Shielding gas has to reach the weld as a calm, closed stream round the wire. This outermost part of a MIG torch guides it. Lengths are from the shoulder of the insulator it screws on to.

- Insulator: 22 mm across at the shoulder, then an M18 × 1 outside thread from 1.5 to 11 mm.
- The contact tip stands on the same axis, 8 mm across, narrowing to 5 mm at its end at 53 mm. It must not stand proud, nor be set back by more than 2 mm.
- The gas comes out of ports at about 13 mm, at 20 l/min.
- Radiant heat and spatter from a 300 A arc; operators clean it every shift and change it by hand.
- It should hide little of the seam.
- 3,000 a year with new torches, and many more as spares.

Copper leads the arc's heat away from the rim, and spatter sticks to it less than to steel. Because this is a wearing part, it should be simple: thick-walled tube, turned and threaded in one piece.

It is 54 mm long, which puts the tip 1 mm behind the rim. The M18 × 1 thread lies inside the rear end, and 22 mm outside makes it flush with the insulator. That leaves 2 mm of wall over the thread.

Ahead of the thread the bore is 17 mm, which gives the gas a 4.5 mm gap round the contact tip and a long straight run to settle. Over the last 10 mm the bore narrows to 15 mm. At the mouth the gas has about 157 mm², so 20 l/min leaves at 2.1 m/s.

Outside, the last 12 mm taper from 22 to 18 mm, which opens the view of the seam and lets the torch into corners.

The part in FreeCAD (millimetres):

```python
"""Gas nozzle. Its axis is z; the insulator's shoulder is at z = 32, and the rim at z = 86."""

import FreeCAD as App
import Part
from FreeCAD import Vector

EDGE_BREAK = 0.3

# Profiles as (diameter, z), with a chamfer on each square outside corner
outside = [
    (22 - 2 * EDGE_BREAK, 32),
    (22, 32 + EDGE_BREAK),
    (22, 74),
    (18, 86),
]
bore = [
    (18.6 + 2 * EDGE_BREAK, 32),
    (18.6, 32 + EDGE_BREAK),
    (18.6, 34.4),
    (17, 35.2),
    (17, 76),
    (15, 86),
]

points = [Vector(d / 2, 0, z) for d, z in outside + bore[::-1]]
profile = Part.Face(Part.makePolygon(points + points[:1]))
blank = profile.revolve(Vector(0, 0, 0), Vector(0, 0, 1), 360)

# M18 x 1 thread, as a plain bore
d, start, end = 18, 34, 45
thread = Part.makeCylinder(d / 2, end - start, Vector(0, 0, start))

result = blank.cut(thread)
Part.show(result)
```
